- It closes the back of a small indoor stepper motor and carries the rotor's rear bearing, which sees no thrust beyond a 13 N spring washer.
- Datum: motor axis, in the face on the stator stack; distances run rearward.
- Stator: 35 mm square with a 20 mm bore.
- Rotor: 19.9 mm across, so only 0.05 mm clear of that bore all round. It ends 2.8 mm inside the stack, or 2.05 mm at worst, as the stacks' heights vary.
- Bearing: 16 mm outside, from 1 mm inside the stack to 4 mm beyond it. The washer behind it works in a 1 mm gap.
- A screw in the shaft's end, with a 5.5 mm head, must be reachable from behind. A round label 20 mm across, stuck on the back afterwards, covers the opening.
- Windings and wires stand up to 4.2 mm out, in an octagonal ring 30.2 mm across flats outside and 22.3 mm inside.
- A circuit board 11 mm wide leaves through one side, 3 to 3.8 mm from the stack.
- On that side a cable cover is held by two M2 screws, 18.6 mm apart, 3.5 mm from the stack, entering 4 mm.
- Four M3 screws on a 26 mm square clamp the motor; heads 5.2 × 1.9 mm, seated 5.6 mm from the stack, may not stand proud.
- 2,000 a year.

With almost no load, this cap is shaped by what has to fit inside. It is die cast in A380, 8 mm thick, and painted.

Spigot, stack face and bearing seat are turned in one chucking, so the bearing follows the stator's bore. The 16 mm seat runs inside the 20 mm spigot with a 2 mm wall. Its floor is 5 mm from the stack, which gives the washer its 1 mm. A 12 mm hole through the floor lets a key reach the shaft's screw.

The octagonal pocket is 4.8 mm deep, with 4° of draft, and clears the wires by 0.6 mm in depth. A notch 11.4 mm wide opens it toward the board. At the middle of a side the pocket leaves a 2 mm wall, but its slanting corners leave about 5 mm where the M2 screws go in, enough for their 4 mm.

Counterbores 2.4 mm deep sink the clamp screws' heads by 0.5 mm.

CAD program (CadQuery, mm):

```python
"""Rear cap."""

from math import cos, radians, sin, tan
import cadquery as cq

CLEAR = {2: 2.4, 2.5: 2.9, 3: 3.4, 4: 4.5}
COUNTERBORE = {3: 6, 4: 7.5}
EDGE = 0.3
BEARING_688 = (8, 16, 5, 10.6)
MOTOR_W = 35
MOTOR_L = 47
MOTOR_HOLES = 26
CAP_L = 8
CAP_CORNER = 2.4
CAP_DRAFT = 1.6
STACK_L = MOTOR_L - 2 * CAP_L
TIE_SINK = 2.4
POCKET_R, POCKET_DEEP, POCKET_DRAFT, POCKET_FILLET = 15.5, 4.8, 4, 0.8
SPIGOT_H = 1.8
REAR_HOLE_D = 12
BOSS_D, BOSS_RELIEF = 21.4, 0.2
NOTCH_W = 11.4
BORE_D = 20
POLES = 8
REAR_BEARING_IN = 1
WAVE_GAP = 1
STATOR_Y = -CAP_L
STACK_END_Y = STATOR_Y - STACK_L
REAR_BEARING_Y = STACK_END_Y + REAR_BEARING_IN
WASHER_Y = REAR_BEARING_Y - BEARING_688[2]
REAR_SEAT_L = STACK_END_Y - WASHER_Y + WAVE_GAP
HOOD_SCREW_IN = 4.5
HOOD_SCREWS = 18.6
HOOD_THREAD = 6.8                                   # through the cap's wall
POLE_STEP = 360 / POLES


def cap_pocket():
    """The room for the end turns round a cap's bearing boss; the notch lets the lead board out."""
    slope = tan(radians(POCKET_DRAFT))
    corner_r = POCKET_R / cos(radians(POLE_STEP / 2))
    angles = [radians((i + 0.5) * POLE_STEP - 180) for i in range(POLES)]
    octagon = [(corner_r * cos(a), corner_r * sin(a)) for a in angles]
    notch_x = -(MOTOR_W / 2 + 3)
    notch_y = NOTCH_W / 2 + POCKET_DEEP * slope
    notch = [(-POCKET_R, notch_y), (notch_x, notch_y), (notch_x, -notch_y), (-POCKET_R, -notch_y)]
    boss = cq.Solid.makeCone(
        BOSS_D / 2, BOSS_D / 2 + POCKET_DEEP * slope, POCKET_DEEP, pnt=cq.Vector(0, 0, BOSS_RELIEF)
    )
    return (
        cq.Workplane("XY")
        .polyline(octagon + notch)
        .close()
        .extrude(POCKET_DEEP, taper=POCKET_DRAFT)
        .cut(cq.Workplane(obj=boss))
        .faces(">Z")
        .edges()
        .fillet(POCKET_FILLET)
    )


def cap_body():
    """A die-cast end cap, with z = 0 on the stack."""
    outline = cq.Sketch().rect(MOTOR_W, MOTOR_W).vertices().chamfer(CAP_CORNER).reset()
    return (
        cq.Workplane("XY")
        .placeSketch(outline)
        .extrude(CAP_L, taper=CAP_DRAFT)
        .faces(">Z")
        .edges()
        .chamfer(EDGE)
        .cut(cap_pocket())
    )


spigot = (
    cq.Workplane("XY", origin=(0, 0, BOSS_RELIEF))
    .circle(BORE_D / 2)
    .extrude(-(SPIGOT_H + BOSS_RELIEF))
)

hood_holes = (
    cq.Workplane("YZ", origin=(-MOTOR_W / 2, 0, CAP_L - HOOD_SCREW_IN))
    .pushPoints([(side * HOOD_SCREWS / 2, 0) for side in (-1, 1)])
    .circle(2 / 2)
    .extrude(HOOD_THREAD)
)

cap = (
    cap_body()
    .union(spigot)
    .faces("<Z")
    .workplane(origin=(0, 0, 0))
    .hole(BEARING_688[1], SPIGOT_H + REAR_SEAT_L)
    .faces("<Z")
    .edges()
    .chamfer(EDGE)
    .faces(">Z")
    .workplane(origin=(0, 0, 0))
    .hole(REAR_HOLE_D)
    .faces(">Z")
    .workplane(origin=(0, 0, 0))
    .rarray(MOTOR_HOLES, MOTOR_HOLES, 2, 2)
    .cboreHole(CLEAR[3], COUNTERBORE[3], TIE_SINK)
    .cut(hood_holes)
)

result = cap
```
